A drone's left fin has a recess 147.8 mm high for its rudder, with a round front of 7 mm radius about the hinge and the fin's trailing edge 50 mm behind it. From the hinge axis and the rudder's top end, a 3 mm pin runs the full height, and a 4 mm thick horn enters from the inboard side 67 mm down, lies 4 to 18 mm behind the hinge and reaches 1 mm past it. The rudder swings ±25°; air load is about 5 N, but the servo can put 2 N m on the horn, pushing at 24 mm. It works close to the ground in rain and grass, and 50 a year are needed.

At 147 mm high this surface is too small to repay skins, ribs and a former. I print it whole in sintered PA12 and paint it.

The nose has a 6 mm radius, 1 mm clear of the recess, and the height leaves 0.4 mm at each end. The trailing edge is 1 mm thick, since a sharper one would chip.

Air load is small, so the body is hollow with walls of about 1.1 mm. The servo's push is larger and local: 10 mm of height round the horn stays solid, with a slot 4.2 mm wide open on the inboard side. The 3.3 mm hinge bore bears in that block and in the two 3 mm ends.

The block divides the inside into two chambers. Each has a 5 mm hole in its end, where loose powder comes out. The lower chamber also drains there, but the upper one's hole is at its top: with that alone, rain that runs in could only seep out through the 0.15 mm gap round the hinge pin, and up to 15 g of water could stand behind the hinge. So the upper chamber has a 4 mm drain through its inboard side, 60.5 mm below the top end and 10 mm behind the hinge. It cuts 0.5 mm into the block, so that no sill holds water back.

The model, in CadQuery:

```python
"""Left rudder: the right one mirrored, so that its top end is at x = 0 and x runs up its hinge."""

import cadquery as cq

NYLON_WALL = 1.1
PRINTED_EDGE = 0.5  # half the thickness of a printed trailing edge
HINGE_D = 3
FIN_TRAIL = -1155
RUDDER_Y, RUDDER_Z, RUDDER_LINK_Z, RUDDER_R = -1105, (-213, -66), -138, 6
ARM_T = 4
BALL_W = 6


def pad(x, y, z):
    """A box from x to x, y to y and z to z."""
    size = x[1] - x[0], y[1] - y[0], z[1] - z[0]
    return cq.Workplane("XY").box(*size, centered=False).translate((x[0], y[0], z[0]))


def horn_slot(x):
    sides = x - (ARM_T + 0.2) / 2, x + (ARM_T + 0.2) / 2
    return pad(sides, (-18.2, -3.8), (-20, 1)).union(pad(sides, (-10, 6), (-20, -5)))


def rudder_body(ends, wall=0):
    r, end, edge = RUDDER_R - wall, RUDDER_Y - FIN_TRAIL - 9 * wall, PRINTED_EDGE * (0.6 if wall else 1)
    return (
        cq.Workplane("YZ", origin=(ends[0], 0, 0))
        .moveTo(0, r)
        .bezier([(-end / 2, 0.6 * r), (-end, edge)], includeCurrent=True)
        .lineTo(-end, -edge)
        .bezier([(-end / 2, -0.6 * r), (0, -r)], includeCurrent=True)
        .bezier([(1.33 * r, -r), (1.33 * r, r), (0, r)], includeCurrent=True)
        .close()
        .extrude(ends[1] - ends[0])
    )


def make_right_rudder():
    """Hollow but for its ends and its horn's seat; x runs down its hinge"""
    length, horn = RUDDER_Z[1] - RUDDER_Z[0], RUDDER_Z[1] - RUDDER_LINK_Z - (BALL_W + ARM_T) / 2
    rudder = rudder_body((0, length))
    for ends in ((3, horn - 5), (horn + 5, length - 3)):
        rudder = rudder.cut(rudder_body(ends, NYLON_WALL))
    rudder = rudder.cut(cq.Workplane("YZ").circle((HINGE_D + 0.3) / 2).extrude(length))
    for x in (-5, length - 5):
        rudder = rudder.cut(cq.Workplane("YZ", origin=(x, -10, 0)).circle(5 / 2).extrude(10))  # powder leaves here
    # drains the upper chamber, from just under its floor
    rudder = rudder.cut(cq.Workplane("XY", origin=(horn - 6.5, -10, 0)).circle(4 / 2).extrude(-10))
    return rudder.cut(horn_slot(horn))


result = make_right_rudder().mirror("YZ")
```
